We need a joint between a carbon arm and the plug-in motor pod at its end; 400,000 a year. Heights are from the floor, x from the rotor axis, negative inboard.

The arm is a 3 x 3 mm tube, axis at 26.5 mm, ending at x = -28.5, fixed for good. The pod's tongue enters from outboard: tip at -23.5, 5.12 mm wide there and 5.3 mm at -14.8, from 22.1 to 30.1 mm high; its underside falls 0.6 degrees toward the rotor, to lie flat on a drafted floor. One 1.4 mm screw from below at -17.8 must release it.

A socket, 3 x 2.2 x 4 mm, on the arm's lead sits with its face at -23.5 on the tube's axis, and must stand the push of mating and the pull when the pod comes off. The motor is 7 mm across at x = -9.45 in a 9.7 mm holder; its top is at 35.5 mm and it mustn't creep up. Its 0.6 mm leads loop over from the top and need cover. Blades pass at 41 mm. A landing puts 6.5 N up at x = 10.

One ABS moulding can do all four jobs: hold the tube, take the tongue, back the socket and cap the motor. ABS glues well and holds its size in damp air, so the sliding fit stays.

The tube enters a 6.4 mm round nose, 9 mm deep in a square seat that stops it twisting. If the nose alone took the landing moment, 6.5 N x 48 mm = 310 N mm over about 23 mm³ is 13 MPa.

Behind it a box 7.6 mm wide takes the tongue with about 0.05 mm a side. Its room is drafted 0.6 degrees for the slide that forms it. A bridge across the room carries the socket in a 3 mm deep seat, with a wall behind it for the push, glue for the pull and a hole for the leads.

A hood rises over the leads to 39.1 mm, about 2 mm under the blades. Its two cheeks reach up to 1.6 mm over the motor's edge, 0.2 mm above it, so the motor can't climb out.

CAD program (build123d, mm):

```python
"""Arm sleeve."""

import math
from build123d import *

ARM_Z = 26.5
ARM_W = 3
ARM_PLAY = 0.02  # in its square sockets, whose flats keep each rotor upright
WALL = 1
DRAFT = 1
LEAD_IN = 0.3
CLEAR_D = 1.6
MODULE = 0.3
PINION_TEETH = 9
GEAR_TEETH = 54
MOTOR_X = -MODULE * (PINION_TEETH + GEAR_TEETH) / 2
DECK_Z = 14.5
HOLDER_R = 4.85
TONGUE_TIP, TONGUE_ROOT, TONGUE_W, TONGUE_Z, TONGUE_H = -23.5, -14.8, 5.35, 22.1, 8
TONGUE_WALL = 0.9
TONGUE_SCREW_X = -17.8
ROOM_FLOOR, ROOM_DRAFT = TONGUE_Z + 0.07, 0.6  # of the sleeve's room for the tongue, at its inner end
MOTOR_LENGTH = 20
MOTOR_Z = DECK_Z + WALL
MOTOR_TOP = MOTOR_Z + MOTOR_LENGTH
NOSE_X, NOSE_D, SOCKET_DEPTH = -37.5, 6.4, 9
BOX_X0, BOX_X1, BOX_W, BOX_Z0, BOX_Z1, BOX_EDGE = -30, -13.2, 7.6, 21, 31.6, 1
HOOD_FOOT, HOOD_KNEE, HOOD_BACK, HOOD_END, HOOD_TOP, HOOD_W, HOOD_EDGE = -21, -16.8, -14.5, -11, 39.1, 5.3, 0.7
WIRE_HOLE, HOOD_PLAY = (2.4, 2), 0.2
HOOD_Z = MOTOR_TOP + HOOD_PLAY
POD_PLUG = (3, 3, 2.2)
POD_SOCKET_LENGTH = 4
POD_PLUG_PLAY = 0.05
POD_SOCKET_SEAT = 3
BASE = (Align.CENTER, Align.CENTER, Align.MIN)


def lean(height, angle=DRAFT):
    return height * math.tan(math.radians(angle))


def level(z):
    return Plane.XY.offset(z)


def sleeve_room():
    """Takes the pod's tongue, the motor's connector and its leads, and opens toward the motor"""
    inner_end, socket_back = BOX_X0 + WALL, TONGUE_TIP - POD_SOCKET_LENGTH
    with BuildPart() as room:
        with BuildSketch(Plane.YZ.offset(inner_end)):
            with Locations((0, ROOM_FLOOR)):
                Rectangle(TONGUE_W - 0.25, TONGUE_H + 0.05, align=(Align.CENTER, Align.MIN))
        extrude(amount=-inner_end + MOTOR_X, taper=-ROOM_DRAFT)
        # a bridge across the room holds the arm lead's socket in line with the motor's plug
        with BuildSketch(Plane.YZ.offset(inner_end)):
            with Locations((0, ARM_Z)):
                Rectangle(BOX_W, ARM_W + 2 * TONGUE_WALL)
        extrude(amount=socket_back + POD_SOCKET_SEAT - inner_end, taper=3, mode=Mode.SUBTRACT)
        seat = Plane((socket_back + POD_SOCKET_SEAT, 0, ARM_Z), x_dir=(0, 1, 0), z_dir=(-1, 0, 0))
        add(seat * square_socket(POD_PLUG[1] + POD_PLUG_PLAY, POD_PLUG[2] + POD_PLUG_PLAY, POD_SOCKET_SEAT))
        with BuildSketch(Plane.XZ):
            Polygon((HOOD_FOOT + 0.2, BOX_Z1 - 2), (MOTOR_X, BOX_Z1 - 2), (MOTOR_X, HOOD_TOP - WALL), (HOOD_KNEE + 0.6, HOOD_TOP - WALL - 0.1), align=None)
        hood = extrude(amount=HOOD_W, both=True, mode=Mode.PRIVATE)
        with BuildSketch(Plane.YZ.offset(HOOD_FOOT)):
            with Locations((0, BOX_Z1)):
                Rectangle(HOOD_W - 2 * WALL - 0.5, 2 * HOOD_TOP - 2 * BOX_Z1)
        add(hood & extrude(amount=MOTOR_X - HOOD_FOOT, taper=-0.6, mode=Mode.PRIVATE))
        with Locations((TONGUE_ROOT, 0, TONGUE_Z)):
            Box(MOTOR_X - TONGUE_ROOT, 2 * BOX_W, 2 * WALL, align=(Align.MIN, Align.CENTER, Align.MAX))
        with Locations((MOTOR_X, 0, BOX_Z0 - 1)):
            Cylinder(HOLDER_R + 0.05, HOOD_Z - BOX_Z0 + 1, align=BASE)
    return room.part


def square_socket(width, height, depth, draft=0.0):
    """Along z from its mouth: a lead-in, then the seat"""
    grow = 2 * lean(depth - LEAD_IN, draft)
    with BuildPart() as socket:
        for z, more in ((0, grow + 2 * LEAD_IN), (LEAD_IN, grow), (depth, 0)):
            with BuildSketch(level(z)):
                Rectangle(width + more, height + more)
        loft(ruled=True)
    return socket.part


def tube_socket(depth, draft=0.0):
    """The arm's seat, and the hole for the leads in the stop behind it"""
    with BuildPart() as socket:
        add(square_socket(ARM_W + ARM_PLAY, ARM_W + ARM_PLAY, depth, draft))
        with Locations((0, 0, depth)):
            Box(*WIRE_HOLE, WALL, align=BASE)
    return socket.part


def sleeve_mouth():
    return Plane((NOSE_X, 0, ARM_Z), x_dir=(0, 1, 0), z_dir=(1, 0, 0))


with BuildPart() as sleeve:
    with BuildSketch(level(ARM_Z)) as waist:
        with Locations((BOX_X0, 0)):
            Rectangle(BOX_X1 - BOX_X0, BOX_W, align=(Align.MIN, Align.CENTER))
    extrude(amount=BOX_Z1 - ARM_Z, taper=DRAFT)
    extrude(waist.sketch, amount=BOX_Z0 - ARM_Z, taper=DRAFT)
    rims = sleeve.edges().group_by(Axis.Z)
    fillet([e for e in rims[0] + rims[-1] if e.center().X < BOX_X1 - 1], BOX_EDGE)
    # the hood covers the leads, and its cheeks keep the motor from rising out of mesh
    with BuildSketch(Plane.XZ) as side:
        Polygon((HOOD_FOOT, BOX_Z1), (HOOD_BACK, BOX_Z1), (HOOD_BACK, HOOD_Z), (HOOD_END, HOOD_Z), (HOOD_END, HOOD_TOP), (HOOD_KNEE, HOOD_TOP), align=None)
        fillet(side.vertices().group_by(Axis.Y)[-1].sort_by(Axis.X)[0], 2 * HOOD_EDGE)
    hood = extrude(amount=HOOD_W, both=True, mode=Mode.PRIVATE)
    with BuildSketch(level(BOX_Z1)):
        Rectangle(-2 * BOX_X0, HOOD_W)
    hood = (hood & extrude(amount=HOOD_TOP - BOX_Z1, taper=0.6, mode=Mode.PRIVATE)).solid()
    left, *_, right = hood.faces().sort_by(Axis.Y)
    crest = [e for e in left.edges() + right.edges() if e.center().Z > BOX_Z1 + 1 and (e.center().X < HOOD_KNEE + 1 or e.center().Z > HOOD_TOP - 0.1)]
    add(hood.fillet(HOOD_EDGE, crest))
    with BuildSketch(sleeve_mouth()):
        Circle(NOSE_D / 2)
    extrude(amount=BOX_X0 - NOSE_X + 1)
    fillet(sleeve.edges().sort_by(Axis.X)[0], 0.4)
    add(sleeve_mouth() * tube_socket(SOCKET_DEPTH, 0.6), mode=Mode.SUBTRACT)
    add(sleeve_room(), mode=Mode.SUBTRACT)
    with Locations((TONGUE_SCREW_X, 0, BOX_Z0)):
        Cylinder(CLEAR_D / 2, 2 * WALL, align=BASE, mode=Mode.SUBTRACT)

result = sleeve.part
```
